A motor's terminal box stands on its frame, and the joint must keep out dust and water jets (IP55).

Take the middle of the joint as zero. The frame offers a flat seat 70 x 69 mm with a cross-shaped pocket in it, whose arms measure 62 x 47 mm. Four screws stand on a 56 mm square. Round each, a bare metal stop 8.2 mm across sets the gap to 1.6 mm and carries the earth current, so it must touch the frame.

The box floor has two cast windows, 14 x 46 mm, centred 18 mm to either side. Three leads pass through each, with lugs 8 mm wide already on them, and must not chafe on the cast edges. The box can be mounted in any quarter turn. Stay within 75 mm square. The frame reaches 95 °C and may be oily. Quantity: 30,000 a year.

The joint is flat and its gap is set by metal, so a plain sheet does the job: 2 mm nitrile rubber, cut on a steel-rule die. Squeezed to 1.6 mm it is compressed by a fifth, enough to follow small unevenness in the seat. Nitrile stands the oil; 95 °C is near its limit for long service.

The sheet is 71 mm square, so it covers the whole seat in every quarter turn. Four 8.6 mm holes leave the stops bare with 0.2 mm all round, and at least 3 mm of rubber remains outside them.

The two windows are 12 x 44 mm, 1 mm smaller on every side than those in the box floor. The lugs still pass, and the leads rest on a rubber lip and not on the cast edge.

The model, in OpenSCAD:

```openscad
// Box gasket.

$fn = 96;

RIM_CORNER = 2.5;
GASKET_T = 2;
STOP_D = 8.2;
BOX_GASKET_W = 71;
BOX_SCREWS = 56;
STUD_PITCH = 18;
LUG_REACH = 9;
GASKET_WINDOW = [12, 44];
FLOOR_WINDOW_X = STUD_PITCH / 2 + LUG_REACH;

function square(pitch) = [for (x = [-1, 1], y = [-1, 1]) [x * pitch / 2, y * pitch / 2]];

module rounded_rectangle(size, r) {
    offset(r = r)
        square([size[0] - 2 * r, size[1] - 2 * r], center = true);
}

module sheet() {
    linear_extrude(height = GASKET_T)
        difference() {
            rounded_rectangle([BOX_GASKET_W, BOX_GASKET_W], RIM_CORNER);
            for (p = square(BOX_SCREWS))
                translate(p)
                    circle(r = STOP_D / 2 + 0.2);
            for (x = [-1, 1])
                translate([x * FLOOR_WINDOW_X, 0])
                    rounded_rectangle(GASKET_WINDOW, 3);
        }
}

sheet();
```
